Two cross walls tie a pallet robot's welded frame together; 300 a year. Sizes in mm: x from the centre line, z from the ground, y outward from the wall's inner face.

- Joins side walls at x ±342, from z 98 up. At z 34 it joins a floor plate that reaches to x ±172 and, from x ±280 outward, the plates that carry the bumper. Lift tracks end on its inner face at x 166 to 246, z 148 to 196.
- Carries the deck at z 261.6: M4 at x ±88 and ±125, M12 x 1 sensor at x 62, all at y 28. A ring at deck level starts at x ±312.
- On the front wall only, bogie lugs stand at x ±242 and ±337, z 126 to 196, with pins at y 97 carrying 1.9 kN a side. Behind each inner lug the outer track web reaches down to z 126.
- On the rear wall only, castor shelves are welded to the outer face at x 215 to 342, z 128 to 138, and the lift's yoke stops on the inner face.
- Lets through: the lift drive, 88 round at z 171, lowered from above; bogie arms, x 250 to 260, up to z 161; cable ways 104 x 48 at (±110, 92) and 48 x 30 at (±282, 228); 20 mm grommets at (±284, 176).
- At assembly, bumper tongues slide in lengthwise beyond x 310, with their fittings at z 76.6 to 96.6. Below them, bumper posts must stop at x 340.

The wall has to join everything across the frame and still let the lift, bogies, bumper and looms through. A flat with many openings suits laser cutting, so it is 4.76 mm S235, with one bend, welded in and powder coated with the frame.

The top edge is bent outward into a 40 mm flange. It stiffens the wall, and at 4.76 mm it gives an M4 screw more than six threads. The flange stops at x ±311, 1 mm short of the ring. The web runs on to the side walls below it.

The lift's notch is 96 wide, 4 clear on each side of the drive, and open at the top so that the drive can be lowered in. It cuts the flange in two. The bogie slots are 20 wide and end at z 164, 3 above the arm at full swing.

At the lower corners the edge at x 340 is itself the bumper posts' side stop. The step above it clears the tongues by 3 at the side, 4.8 below and only 1.4 above. Cable openings have 14 mm corners for their rubber trim. Two further windows measure 76 x 90.

The part in build123d (millimetres):

```python
"""Bulkhead, drawn as the rear one; the front one is the same, turned half round. Here y runs from the robot's middle, and the wall's inner face lies at y 222.8."""

import math
from build123d import *

THIN, SHEET, DECK_T, PLATE, THICK, HEAVY = 1.9, 3.04, 3.42, 4.76, 6.35, 9.53  # gauges of sheet and plate
BEND_R = {THIN: 2, SHEET: 3.2, PLATE: 5.5}  # inside radius on the brake
SENSOR_D = 12
CABLE_WAYS = [(110, 92, 104, 48), (282, 228, 48, 30)]  # in the bulkheads, to the power tray and to the ducts: x, z, width, height
WAY_R = 14
SWITCH_WAY, SWITCH_WAY_D = (284, 176), 20  # in the bulkheads, to the bumper switches
HEIGHT = 315
SKIN = 3.4
SEAM = 1
BUMPER_TOP = 92
DECK_Z = 265
RAIL_FLOOR = 305
BOGIE_X = 250
BOGIE_TOP = 157
TRACK_Z = 153
ARM_L = 400
ROLLER_D = 36
BEAM_T = THICK  # the plate on top of the lift
BEAM_Z = RAIL_FLOOR - SKIN - BEAM_T
LOW_Z, HIGH_Z = TRACK_Z + ROLLER_D / 2, BEAM_Z - ROLLER_D / 2
PIN_Y = math.sqrt(ARM_L**2 - (HIGH_Z - LOW_Z) ** 2) / 2
BAR_T = 60
WALL_X = 345
ARCH_Z = 98  # castors and bumper pass under the side walls
BULKHEAD_Y, BULKHEAD_FLANGE, BULKHEAD_NOTCH, BULKHEAD_WINDOW = PIN_Y + BAR_T / 2, 40, (48, 122), (110, 188, 76, 90)
RING_TOP = DECK_Z - DECK_T
RING_Z = RING_TOP - PLATE
RING_IN = [(312, 495), (252, 555)]
CARRIER_Z = BUMPER_TOP - SKIN - PLATE
SIDE_TRAVEL = 30
SIDE_GAP = 20
POST_D = 16
MOUNT_H = 50
FLOOR_TOP = CARRIER_Z - MOUNT_H
SIDE_MOUNT = (378, 290)
SIDE_POST = (SIDE_MOUNT[0], 225)
SWITCH_SPOT = (325, 165)
PUCK_T = 8
TARGET_L = 20
TONGUE_W = 30
TONGUE_PLAY = 3
FLANGE_ROW = BULKHEAD_Y + 28
FLANGE_DECK_SCREWS = [(125, FLANGE_ROW)]
END_HATCH_SCREWS, PALLET_SENSOR = [(88, FLANGE_ROW), (120, 584)], (62, FLANGE_ROW)
SIDES = (1, -1)  # right (+x), left


def both_sides(points):
    return [(side * x, y) for side in SIDES for x, y in points]


def outline(points, radius=0):
    """A polygon, whichever way round its points run, with rounded corners."""
    turning = sum(a[0] * b[1] - b[0] * a[1] for a, b in zip(points, [*points[1:], points[0]]))
    with BuildSketch() as shape:
        Polygon(*(points if turning > 0 else points[::-1]), align=None)
        if radius:
            fillet(shape.vertices(), radius)
    return shape.sketch


def beside(path, distance):
    """The points of a line that runs at distance to the left of path."""
    ways = [(Vector(b) - Vector(a)).normalized() for a, b in zip(path, path[1:])]
    lefts = [Vector(-w.Y, w.X) for w in ways]
    shifts = [(a + b) / (1 + a.dot(b)) for a, b in zip([lefts[0], *lefts], [*lefts, lefts[-1]])]
    return [(p[0] + s.X * distance, p[1] + s.Y * distance) for p, s in zip(path, shifts)]


def bent(path, thickness, radius=None):
    """Section of a bent sheet that lies to the left of path, with this inside radius."""
    radius, other = radius or BEND_R[thickness], beside(path, thickness)
    with BuildSketch() as section:
        add(outline([*path, *other[::-1]]))
        for k in range(1, len(path) - 1):
            left_turn = (Vector(path[k]) - Vector(path[k - 1])).cross(Vector(path[k + 1]) - Vector(path[k])).Z > 0
            for corner, outside in ((path[k], left_turn), (other[k], not left_turn)):
                fillet(section.vertices().sort_by_distance((*corner, 0))[0], radius + thickness * outside)
    return section.sketch


GAP_X = WALL_X + SIDE_GAP
TONGUE_X = SWITCH_SPOT[0] - TONGUE_W / 2
INNER_X = WALL_X - SHEET

half, (notch_x, notch_z) = RING_IN[0][0] - SEAM, BULKHEAD_NOTCH
stop, tip, low = SIDE_POST[0] - POST_D / 2 - SIDE_TRAVEL, TONGUE_X - TONGUE_PLAY, CARRIER_Z - TARGET_L + PUCK_T
bumper_way = [(stop, 0), (stop, low), (tip, low), (tip, ARCH_Z), (GAP_X, ARCH_Z), (GAP_X, 0)]
with BuildPart() as bulkhead:
    with BuildSketch(Plane.YZ):
        add(bent([(BULKHEAD_Y + BULKHEAD_FLANGE, RING_TOP), (BULKHEAD_Y, RING_TOP), (BULKHEAD_Y, FLOOR_TOP)], PLATE))
    extrude(amount=half, both=True)
    with BuildSketch(Plane.XZ.offset(-BULKHEAD_Y)):
        with Locations((0, FLOOR_TOP)):
            Rectangle(2 * INNER_X, RING_Z - 18 - FLOOR_TOP, align=(Align.CENTER, Align.MIN))
    extrude(amount=-PLATE)
    with BuildSketch(Plane.XZ.offset(-BULKHEAD_Y)):
        with Locations((0, notch_z)):  # for the lift's drive
            RectangleRounded(2 * notch_x, HEIGHT, 12, align=(Align.CENTER, Align.MIN))
        with Locations(both_sides([(BOGIE_X + HEAVY / 2 + 3, 0)])):  # for the bogies
            RectangleRounded(20, 2 * (BOGIE_TOP + 7), 4)
        for side in SIDES:  # the side stop for the bumper's post, and the way in for its tongue
            add(outline([(side * x, z) for x, z in bumper_way], TONGUE_PLAY))
        with Locations(both_sides([SWITCH_WAY])):
            Circle(SWITCH_WAY_D / 2)
        for x, z, width, height in (*CABLE_WAYS, BULKHEAD_WINDOW):
            with Locations(both_sides([(x, z)])):
                RectangleRounded(width, height, WAY_R)
    extrude(amount=-BULKHEAD_FLANGE, mode=Mode.SUBTRACT)
    for d, spots in ((4, both_sides(FLANGE_DECK_SCREWS + END_HATCH_SCREWS[:1])), (SENSOR_D, [PALLET_SENSOR])):
        with Locations([(x, y, RING_TOP) for x, y in spots]):
            Hole(d / 2, depth=PLATE)

result = bulkhead.part
```
